A toy's clockwork would race without a brake; this piece must hold its last wheel to 1,680 rpm or less. The wheel's axis lies 5 mm from this piece's pivot, toward −X. It has ten teeth with a tip radius of 3.4 and a root radius of 2.3, and lies from z −4.2 to −3.1 (mm along the pivot from the motor's mid-plane). The drive is faint, at most about 0.15 N mm at the wheel. The pivot runs in 1.5 holes, through a case floor from z −5.5 to −4.4 and a partition from −0.3 to 1.4. A case wall stands 8.0 from the pivot, square to the direction 45° from +X toward +Y. The swing may reach 10° each way, hundreds of times a second. Yearly number: 200,000.

With so little torque, friction pads would stall the wheel or do nothing, so I let inertia set the pace: each tooth has to accelerate a small weight and then reverse it.

Seen from the wheel's axis, two pallets stand 45° either side of the line to the pivot. The 90° between them is two and a half tooth pitches, so one meets a tooth as the other faces a gap, and the wheel always pushes the fork back. Their rounded tips reach about 0.35 mm inside the teeth's tip circle. A curved band, 4.1 to 5.2 mm from the wheel's axis, joins them.

The weight is a 4 mm disc on a 1.4 mm arm, centred 4.4 mm out. It ends at 6.4 mm, 1.6 mm from the wall. Size and reach are the places to trim the pace after a trial run.

Fork and arbor are one acetal moulding, 1.1 mm thick at the anchor, with 1.4 mm journals for low friction.

The part in build123d (millimetres):

```python
"""Fork. An anchor that the escape wheel, at -X, throws from pallet to pallet; its weight sets the pace."""

import math
from build123d import *

lead_in = 0.3
least_lead = 0.2
face = 1.1
gear_gap = 0.2
end_play = 0.1
journal_d = 1.4
thrust_d = 2.4
bearing_h = 0.7
fork_reach = 5
anchor_r = (4.1, 5.2)
pallet_angle, pallet_r, pallet_wedge, pallet_tip = 45, 2.95, 37, 0.15
bob_d, bob_arm, bob_reach, bob_angle = 4, 1.4, 4.4, 45  # the weight that sets the wheel's pace
spring_w = 3.5
case_w = 11
case_wall = 1.1
partition_t = 1


def polar(r, angle, about=(0, 0)):
    return (about[0] + r * math.cos(math.radians(angle)), about[1] + r * math.sin(math.radians(angle)))


def slope(angle):
    return math.tan(math.radians(angle))


gear_floor, spring_floor = -case_w / 2 + case_wall, case_w / 2 - case_wall
spring_z = spring_floor - spring_w - 2 * end_play
partition_z = spring_z - partition_t
low_z = gear_floor + gear_gap  # underside of escape wheel and fork
arbor_top = spring_z + bearing_h
on_bottom = (Align.CENTER, Align.CENTER, Align.MIN)


def spindle(d, z0, z1, tip=0):
    """A round length on the Z axis, with a lead-in on both ends if tip is given."""
    with BuildPart() as round_bar:
        with Locations((0, 0, z0)):
            Cylinder(d / 2, z1 - z0, align=on_bottom)
        if tip:
            chamfer(round_bar.edges().filter_by(GeomType.CIRCLE), tip)
    return round_bar.part


def arbor():
    """Journals in the gear case and the partition, with a thrust shoulder at each."""
    with BuildPart() as pivots:
        add(spindle(journal_d, -case_w / 2 + end_play, gear_floor + face, least_lead))
        add(spindle(journal_d, partition_z - face, arbor_top, lead_in))
        add(spindle(thrust_d, gear_floor + end_play, partition_z - end_play))
    return pivots.part


wheel, (inner, outer) = (-fork_reach, 0), anchor_r
half = math.degrees((inner - pallet_r) * slope(pallet_wedge) / inner)
with BuildPart() as fork:
    with BuildSketch(Plane.XY.offset(low_z)) as outline:
        with BuildLine():
            CenterArc(wheel, outer, -pallet_angle - half, 2 * (pallet_angle + half))
            CenterArc(wheel, inner, -pallet_angle + half, 2 * (pallet_angle - half))
            for side in (1, -1):
                Polyline([polar(r, side * (pallet_angle + a), wheel) for r, a in ((inner, -half), (pallet_r, 0), (inner, half), (outer, half))])
        make_face()
        fillet(outline.vertices().sort_by_distance((*wheel, 0))[:2], pallet_tip)
        with Locations(polar(bob_reach / 2, bob_angle)):
            Rectangle(bob_reach, bob_arm, rotation=bob_angle)
        with Locations(polar(bob_reach, bob_angle)):
            Circle(bob_d / 2)
    extrude(amount=face)
    add(arbor())

result = fork.part
```
